Front skin of a laboratory instrument's control panel, pressed by gloved fingers and wiped with 70% ethanol. Positions are from the panel's centre, in millimetres.

- It lies in a recess 130.6 wide and 137.6 high, on a flat circuit board.
- A display glass, 79 x 61, is flush with the board in the middle; its picture needs 73 x 55 clear. No liquid may get in round it.
- Eight flat switches, 7.5 x 7, stand on the board at x ±51.5, y 22, 1 and -20, and at x ±18.5, y -41.5. Their tops are 0.8 above the board, move 0.3 and click at 1.6 N.
- The user should find each key by touch and feel its click, at no more than 4 N.
- 500 a year.

One skin keeps ethanol out better than separate keys, and it must be thin enough to pass on a 0.3 mm click. I choose PET foil, 0.3 mm thick: it stands alcohol and repeated flexing. It is embossed in a tool and then cut to 130 x 136 mm, a little smaller than the recess.

Each key is a raised disc, 17 mm across at its foot and 15.4 mm at its top, which a gloved finger can find. It rises 0.8 mm, so its inside just touches the switch, and no travel is lost before the click. The sides slope at 45 degrees; such a low, sloped emboss forms without overstretching the foil and bends easily.

The window is 73 x 55 mm with 1.5 mm corners. That leaves a 3 mm border on the display glass all round, where the foil is stuck down and seals.

CAD program (CadQuery, mm):

```python
"""Keypad."""

import cadquery as cq

PAD_W = 130
PAD_H = 136
WINDOW = (73, 55)
WINDOW_R = 1.5
KEY_D, KEY_RISE = 17, 0.8
FOIL = 0.3
KEYS = [(x, 1 + 21 * row) for x in (-51.5, 51.5) for row in (1, 0, -1)] + [(x, -41.5) for x in (-18.5, 18.5)]


def keypad_blank():
    window = cq.Workplane("XY").rect(*WINDOW).extrude(FOIL).edges("|Z").fillet(WINDOW_R)
    return cq.Workplane("XY").rect(PAD_W, PAD_H).extrude(FOIL).edges("|Z").fillet(0.5).cut(window)


def embosses(inset):
    key = cq.Solid.makeCone(KEY_D / 2 - inset / 2, KEY_D / 2 - KEY_RISE - inset / 2, KEY_RISE)
    return (
        cq.Workplane("XY", origin=(0, 0, FOIL - inset))
        .pushPoints(KEYS)
        .eachpoint(lambda loc: key.moved(loc))
    )


def make_keypad():
    return keypad_blank().union(embosses(0)).cut(embosses(FOIL))


result = make_keypad()
```
